- Closes the back of a toy robot's right leg, which swings 25° about a hip pin and carries a free-running pair of wheels.
- Datum: hip axis at the seam; positions (outward, up), depths to the rear.
- Hip pin: 2 mm. The gearbox's boss faces the leg at depth 8.6.
- Axle: 2 mm, at (14.7, −43), with a 3.2 collar 0.2 in front of the seam. The rear wheel starts at depth 13.
- Front half: a 4.4 boss stands 1 past the seam at (15.6, −28.9) and takes a 2.2 x 8 tapping screw from behind.
- Outer guard: 3.4 peg at (8, −12.5), seated at depth 8.4; a screw at (17.6, −20.5) clamps an ear 1.2 thick.
- The left leg uses the mirror image. It adds a gear on the hip pin with a 3.6 spigot, 1 deep past the seam, and two 2 x 15 pins centred on the seam at (3.4, −12.5) and (4.0, −28.5).
- 67 N pull for 10 s. 200,000 a year.

Because the left leg mirrors this one, I draw a single shape that serves both. The seats for the left leg's gear and pins simply stay empty here.

It is an ABS tray, 8.4 deep with 1.3 walls, that draws off to the rear. At the hip a 6.6 post rises to the seam. Its cup, 3.8 across and 1.2 deep, is for the gear's spigot; behind it a 2.2 bore runs on the pin. The post's outer face leaves 0.2 to the gearbox.

The axle's boss starts at the seam, where the collar stops against it, and runs out to depth 12.8, just short of the wheel. Its bore has draft, from about 2.5 just inside the seam to 2.2 at the outer end, so the axle bears only near that end, close to the wheel, and not along the whole 12.8.

A 7 mm tube takes the front half's boss in a 4.6 socket, so the halves line up before the screw is driven. The screw's head seats in a counterbore, 2.5 behind the seam.

The part in CadQuery (millimetres):

```python
"""Leg rear right. x points outward, y to the rear and z up; the seam is y = 0, and the hip axis, the brief's datum, stands at x = 20, z = 58.5."""

import math
import cadquery as cq

CASE_WALL = 1.3  # the tray's walls and floor
DRAFT = 1
PIN_DRAFT, DEEP = 0.6, 6.5  # posts, ribs and bores that are deeper than this
SHUT_DRAFT = 3.5  # edges of the windows in side walls, along which the halves of a mould shut on each other
CORNER_R, ROOT_R = 0.65, 0.4  # inside corners between walls, and at the roots of ribs and bosses
CASE_ROOM_R = 2.4
GAP = 0.1  # a side, round inserts and spigots
LEAD_IN = 0.3
CLEAR_D, COUNTERBORE_D = 2.4, 4.6
BOSS_D = 4.4
TUBE_D = 7
SPIGOT, SEAT = 1, 2.5  # a boss enters its tube by SPIGOT; the screw's head bears SEAT behind the seam
HIP = (20, 58.5)  # (x, z), as for all places below
AXLE = (34.7, 15.5)
GUARD_SCREW, GUARD_PEG, LEG_SCREW = (37.6, 38), (28, 46), (35.6, 29.6)
GUARD_PEG_D = 3.4
LEG = [(13.2, 23.3, 9), (22.4, 18.6, 1), (22.4, 3.2, 12.2), (47, 3.2, 12.2), (47, 23, 10), (39.6, 32.6, 3), (33.7, 34.2, 1), (33.7, 53, 2), (26.6, 53.6, 2), (25.6, 60.4, 4), (21.6, 63.4, 3), (16.4, 60.6, 3), (13.2, 50, 10)]
LEG_Y, LEG_EAR_T, LEG_EAR_D = 8.4, 1.2, 5.6
LEG_MOUTH = [(8, 52.5, 0), (20, 52.5, 0), (20, 50, 0), (36, 50, 0), (36, 70, 0), (8, 70, 0)]  # open at the hip
WHEEL_Y = 13
MODULE = 0.5
HIP_TEETH = 20
IDLER_TEETH = 32
AXLE_TEETH = 40
END_PLAY = 0.2
LEG_RUN_D = 2.2
SEAT_D = 2.05
IDLER_PIN_L = 15
HIP_SPIGOT_D, HIP_SPIGOT_L, HIP_CUP_D = 3.6, 1.2, 6.6  # the hip idler sits on the leg's front boss, and its hub in a cup of the rear one, before its pin goes in


def toward(start, length, degrees):
    return start[0] + length * math.cos(math.radians(degrees)), start[1] + length * math.sin(math.radians(degrees))


def bearing(a, b):
    return math.degrees(math.atan2(b[1] - a[1], b[0] - a[0]))


def centres(teeth, other):
    return MODULE * (teeth + other) / 2


def between(a, from_a, b, from_b, turn):
    """Where an idler stands that meshes with the gears at a and b."""
    span = math.dist(a, b)
    return toward(a, from_a, bearing(a, b) + turn * math.degrees(math.acos((from_a**2 + span**2 - from_b**2) / (2 * from_a * span))))


KNEE_BEARING = 126.5  # of the lower idler, from the axle
LOWER_IDLER = toward(AXLE, centres(IDLER_TEETH, AXLE_TEETH), KNEE_BEARING)
UPPER_IDLER = between(HIP, centres(HIP_TEETH, IDLER_TEETH), LOWER_IDLER, centres(IDLER_TEETH, IDLER_TEETH), 1)


def lean(length, draft=DRAFT):
    return abs(length) * math.tan(math.radians(draft))


def inset(outline, by, bevel=0):
    """The outline with every edge moved in by `by` and the bevel; only `by` changes the radii."""
    moved = []
    for k, (u, v, radius) in enumerate(outline):
        here = cq.Vector(u, v)
        a = (here - cq.Vector(*outline[k - 1][:2])).normalized()
        b = (cq.Vector(*outline[(k + 1) % len(outline)][:2]) - here).normalized()
        turn = a.cross(b).z
        here = here + (b - a) * ((by + bevel) / turn)
        moved.append((here.x, here.y, radius and max(radius - math.copysign(1, turn) * by, 0.2)))
    return moved


def section(outline, y):
    """The wire of an outline at that depth, with its corners rounded; a radius shrinks where its edge is too short for it."""
    count, points = len(outline), [cq.Vector(*corner[:2]) for corner in outline]
    ways = [[(points[(k + step) % count] - here).normalized() for step in (-1, 1)] for k, here in enumerate(points)]
    halves = [a.getAngle(b) / 2 for a, b in ways]
    runs = [corner[2] / math.tan(half) for corner, half in zip(outline, halves)]
    room = [0.99 * (points[k] - points[k - 1]).Length / max(runs[k] + runs[k - 1], 1e-9) for k in range(count)]
    runs = [run * min(1, room[k], room[(k + 1) % count]) for k, run in enumerate(runs)]
    ends = [(here + a * run, here + b * run) for here, (a, b), run in zip(points, ways, runs)]
    wire = cq.Workplane("XZ", origin=(0, y, 0)).moveTo(ends[-1][1].x, ends[-1][1].y)
    for here, (a, b), half, run, (start, end) in zip(points, ways, halves, runs, ends):
        wire = wire.lineTo(start.x, start.y)
        if run:
            middle = here + (a + b).normalized() * (run * (1 - math.sin(half)) / math.cos(half))
            wire = wire.threePointArc((middle.x, middle.y), (end.x, end.y))
    return wire.close().val()


def ruled(*sections):
    return cq.Workplane(obj=cq.Solid.makeLoft(list(sections), True))


def prism(outline, y0, y1, by=0, draft=DRAFT):
    """The outline, moved in by `by` at y0, drawn to y1 with draft; a negative draft widens it."""
    return ruled(section(inset(outline, by), y0), section(inset(outline, by + lean(y1 - y0, draft)), y1))


def eased(outline, radius):
    """The outline with no outside corner tighter than that, so that the room within it can be rounded."""
    points = [cq.Vector(*corner[:2]) for corner in outline]
    outside = [(here - points[k - 1]).cross(points[(k + 1) % len(points)] - here).z > 0 for k, here in enumerate(points)]
    return [(x, z, max(own, radius * convex)) for (x, z, own), convex in zip(outline, outside)]


def round_roots(body, places, y, radius=ROOT_R):
    """Rounds the roots of the posts that stand at those places, on the face at y."""
    return (
        body.edges("%CIRCLE")
        .filter(lambda e: any(math.dist(e.Center().toTuple(), (x, y, z)) < 0.01 for x, z in places))
        .fillet(radius)
    )


def posts(places, root_y, tip_y, d):
    """Round posts, d across at the tip and wider toward the root."""
    length = abs(tip_y - root_y)
    way = cq.Vector(0, math.copysign(1, tip_y - root_y), 0)
    return cq.Workplane().newObject(
        [cq.Solid.makeCone(d / 2 + lean(length, PIN_DRAFT), d / 2, length, cq.Vector(x, root_y, z), way) for x, z in places]
    )


def pin_hole(at, mouth_y, end_y, d):
    """A cored hole with a lead-in at the mouth, d across at the far end; deep ones have draft."""
    length, r = end_y - mouth_y, d / 2
    mouth = r + lean(length, PIN_DRAFT) * (length > DEEP)
    return (
        cq.Workplane("XY", origin=(at[0], mouth_y, at[1]))
        .polyline([(0, 0), (mouth + LEAD_IN * (1 - (length > DEEP) / 2), 0), (mouth, LEAD_IN), (r, length), (0, length)])
        .close()
        .revolve(360, (0, 0), (0, 1))
    )


def rod(at, y0, y1, d):
    return cq.Workplane("XZ", origin=(at[0], y0, at[1])).circle(d / 2).extrude(y0 - y1)


def bevelled(outline, depth, bevel, bevel_in):
    """A drafted slab from the seam, with a bevel round its face."""
    crease = depth - bevel
    return ruled(
        section(outline, 0),
        section(inset(outline, lean(crease)), crease),
        section(inset(outline, lean(depth), bevel_in), depth),
    )


def leg_skin():
    skin = bevelled(LEG, LEG_Y, 0.7, 0.6).union(posts([AXLE], LEG_Y - 1, WHEEL_Y - END_PLAY, BOSS_D + 0.6))
    skin = round_roots(skin, [AXLE], LEG_Y)
    x, z = GUARD_SCREW
    ear = [(x - 5, z - 2.4, 0), (x, z - 2.4, 0), (x, z + 2.4, 0), (x - 5, z + 2.4, 0)]
    return (
        skin.union(posts([GUARD_SCREW], 0, LEG_EAR_T, LEG_EAR_D))
        .union(prism(ear, 0, LEG_EAR_T))
        .cut(posts([LEG_SCREW], LEG_Y + 1, SEAT, COUNTERBORE_D))
    )


def leg_mouth():
    """It widens toward the seam."""
    return prism(LEG_MOUTH, LEG_Y - CASE_WALL, -0.1, by=GAP, draft=-SHUT_DRAFT)


def leg_room():
    """The room within the walls, less the posts, the hip's cup and the screw's tube that stand in it."""
    inner, pins = LEG_Y - CASE_WALL, [AXLE, UPPER_IDLER, LOWER_IDLER]
    room = (
        prism(eased(LEG, CASE_ROOM_R), -0.1, inner, by=CASE_WALL)
        .faces(">Y")
        .edges()
        .fillet(CORNER_R)
        .union(leg_mouth())
        .cut(posts(pins, LEG_Y, 0, BOSS_D))
    )
    return (
        round_roots(room, pins, inner)
        .cut(posts([HIP], LEG_Y, 0, HIP_CUP_D))
        .cut(posts([LEG_SCREW], LEG_Y, 0, TUBE_D))
    )


result = (
    leg_skin()
    .cut(leg_room())
    # hip cup and the pins' bores
    .cut(pin_hole(HIP, 0, HIP_SPIGOT_L, HIP_SPIGOT_D + 2 * GAP))
    .cut(pin_hole(HIP, HIP_SPIGOT_L, LEG_Y + 0.1, LEG_RUN_D))
    .cut(pin_hole(UPPER_IDLER, 0, IDLER_PIN_L / 2 + 0.02, SEAT_D))
    .cut(pin_hole(LOWER_IDLER, 0, IDLER_PIN_L / 2 + 0.02, SEAT_D))
    .cut(pin_hole(AXLE, 0, WHEEL_Y, LEG_RUN_D))
    # guard
    .cut(rod(GUARD_PEG, LEG_Y - CASE_WALL - 0.1, LEG_Y + 1, GUARD_PEG_D + GAP))
    .cut(rod(GUARD_SCREW, -0.1, LEG_EAR_T + 0.1, CLEAR_D))
    # the tube takes the boss's tip and passes the screw
    .cut(pin_hole(LEG_SCREW, 0, SPIGOT, BOSS_D + 2 * GAP))
    .cut(rod(LEG_SCREW, -1, SEAT + 0.5, CLEAR_D))
)
```
